The motor of a small centrifuge has to hang from this part, with its shaft up. Measure from the shaft axis and the top of the ring-shaped weight on which the part lies, in mm.

The motor's mounting face is at 15.5. The can is 27.7 in diameter and passes down through the weight's 31 bore. A bearing boss of 10 diameter stands 2 proud of the face, with M2.5 threads 3 deep at ±8. Three M4 studs at 23 radius, at 30, 150 and 270°, rise to 6 and take nuts 7 across flats and 3.2 high. A rubber cover leaves room up to 18 within 19 radius, and up to 8 within 29.

A badly loaded rotor pulls sideways with 35 N, turning at 5,500 rpm, 34.5 above the datum. The part must also carry the earth path from motor to weight. Build rate: 5,000 a year.

The mounting face lies 15.5 mm above the weight, so the part is a cup turned upside down, with a flange. Drawn from 1.5 mm sheet it is stiff in every direction, which suits a load that turns: 35 N × 34.5 mm is about 1,200 N mm at the flange. Steel conducts to earth, and galvanised sheet needs no later coating.

The cup is 31 mm inside, which leaves 1.65 mm round the motor can and matches the weight's bore. Its inner corner has a 2.5 mm radius for the draw. The flange is 56 mm across, enough to carry the nuts fully, and the three nuts clamp plate and weight together. Plate and nut take 4.7 mm of the 6 mm of stud.

A 10.1 mm hole centres the motor on its boss. The screw holes are 2.8 mm and the stud holes 4.4 mm. All are pierced after drawing, because the draw would pull them out of place.

The part in FreeCAD (millimetres):

```python
"""Motor plate. A drawn cup in which the motor hangs. z is the shaft axis, and the top of the weight is at z = 37.5"""

import math
import FreeCAD as App
import Part
from FreeCAD import Vector

REACH = 170  # cutting forms reach this far out, well past the plate
MOTOR_Z = 53
MOTOR_SCREW_X = 8
PLATE_R, PLATE_T, BELL_R, PUNCH_R, BOSS_HOLE, MOTOR_HOLE, STUD_HOLE = 28, 1.5, 15.5, 2.5, 10.1, 2.8, 4.4
SHELF_T = 4
MOUNT_R = 23
MOUNT_Z = 18.5
MOUNT_ANGLES = (30, 150, 270)
BUFFER_H = 15
MOUNTS = [(MOUNT_R * math.cos(math.radians(a)), MOUNT_R * math.sin(math.radians(a))) for a in MOUNT_ANGLES]
SHELF_Z = MOUNT_Z + BUFFER_H


def turned(*points):
    """A body of revolution about z; a third number rounds that corner."""
    section = Part.Face(Part.makePolygon([Vector(p[0], 0, p[1]) for p in points + points[:1]]))
    form = section.revolve(Vector(0, 0, 0), Vector(0, 0, 1), 360)
    for r, z, radius in (p for p in points if len(p) > 2):
        corner = [
            e for e in form.Edges
            if isinstance(e.Curve, Part.Circle)
            and abs(e.Curve.Radius - r) < 1e-4
            and abs(e.Curve.Center.z - z) < 1e-4
        ]
        form = form.makeFillet(radius, corner)
    return form


def cup_form(outset, reach):
    """All that lies under one face of the motor plate."""
    r, top, flange = BELL_R + outset, MOTOR_Z + outset, SHELF_Z + SHELF_T + outset
    return turned((0, top), (r, top, PUNCH_R + outset), (r, flange, 2 * PLATE_T - outset), (reach, flange), (reach, 0), (0, 0))


def hole(x, y, diameter):
    return Part.makeCylinder(diameter / 2, REACH, Vector(x, y, 0))


plate = cup_form(PLATE_T, PLATE_R).cut(cup_form(0, REACH))

holes = [hole(0, 0, BOSS_HOLE)]
holes += [hole(x, 0, MOTOR_HOLE) for x in (-MOTOR_SCREW_X, MOTOR_SCREW_X)]
holes += [hole(x, y, STUD_HOLE) for x, y in MOUNTS]
plate = plate.cut(holes)

result = plate
Part.show(result)
```
